A tug on the servo's lead must not reach the solder joints, and the lead must not kink where it leaves the case. Design the piece that sees to both. Datum: the lead's axis at the outer face of the end wall.

- Lead: flat ribbon of three wires, each Ø1.1 mm, side by side at 1.1 mm pitch. It runs straight through the wall.
- Wall: 1.0 mm thick, with an opening 5.0 mm wide and 2.8 mm high. The opening is split between two case pieces that close on each other, so the piece can be laid in from below.
- Inside, two posts leave 6.5 mm between them. Outside there is 4 mm of room before the lead bends.
- Sealant is brushed round it afterwards, against spray and dust.

The piece is threaded on the lead before soldering. We need 200,000 a year.

The opening closes as the case is screwed together, and I use that to grip the lead. The neck is 5.6 x 3.2 mm, so the 5.0 x 2.8 mm opening squeezes it by 11 to 12.5% onto the ribbon. That calls for a soft material: TPE, injection moulded.

A flange of 7.0 x 3.7 mm outside and a keeper of 6.4 x 3.7 mm inside, each 0.9 mm thick, trap the wall between them. A pull on the lead thus ends at the wall. The keeper still fits between the posts. The neck is only 0.07 mm longer than the wall is thick, and the squeeze keeps it from rattling.

Outside, a nose tapers to 2.8 mm from the wall and spreads the bend. The hole follows the ribbon's outline, so the grip is even on all three wires. A sliding blade forms it in the mould. The holding force has to be tested.

The model, in build123d:

```python
"""Strain relief. Origin: where the lead's axis meets the outside of the end wall."""

import math
from build123d import *

WALL = 1.0
DRAFT = 0.6
MIDDLE_H = 13.0
EDGE_R = 0.2
WIRE_D = 1.1
RELIEF_FLANGE_W, RELIEF_FLANGE_H, RELIEF_FLANGE_T = 7.0, 3.7, 0.9
RELIEF_NOSE_W, RELIEF_NOSE_H, RELIEF_NOSE_L, RELIEF_R = 6.2, 3.2, 2.8, 0.5
RELIEF_NECK_W, RELIEF_NECK_H, RELIEF_KEEPER_W = 5.6, 3.2, 6.4  # the notch squeezes the neck onto the ribbon


def lean(height):
    """How far a drafted wall moves in over this height."""
    return height * math.tan(math.radians(DRAFT))


def across_lead(x):
    """A sketch plane square to the lead, where it passes the wall."""
    return Plane.YZ.offset(x)


def ribbon_outline():
    with BuildSketch() as ribbon:
        with GridLocations(WIRE_D, 0, 3, 1):
            Circle(WIRE_D / 2)
        Rectangle(2 * WIRE_D, WIRE_D / 2)
    return ribbon.sketch


with BuildPart() as relief:
    with BuildSketch(across_lead(0)):
        RectangleRounded(RELIEF_FLANGE_W, RELIEF_FLANGE_H, RELIEF_R)
    extrude(amount=-RELIEF_FLANGE_T)
    with BuildSketch(across_lead(0)):
        RectangleRounded(RELIEF_NOSE_W, RELIEF_NOSE_H, RELIEF_R + EDGE_R)
    extrude(amount=-RELIEF_NOSE_L, taper=3)
    fillet(relief.faces().sort_by(Axis.X)[0].edges(), 2 * EDGE_R)
    # Neck in the wall and keeper behind it
    with BuildSketch(across_lead(0)):
        Rectangle(RELIEF_NECK_W, RELIEF_NECK_H)
    extrude(amount=WALL + lean(MIDDLE_H / 2))
    with BuildSketch(across_lead(WALL + lean(MIDDLE_H / 2))):
        RectangleRounded(RELIEF_KEEPER_W, RELIEF_FLANGE_H, RELIEF_R)
    extrude(amount=RELIEF_FLANGE_T)
    with BuildSketch(across_lead(0)):
        add(ribbon_outline())
    extrude(amount=RELIEF_NOSE_L, both=True, mode=Mode.SUBTRACT)

result = relief.part
```
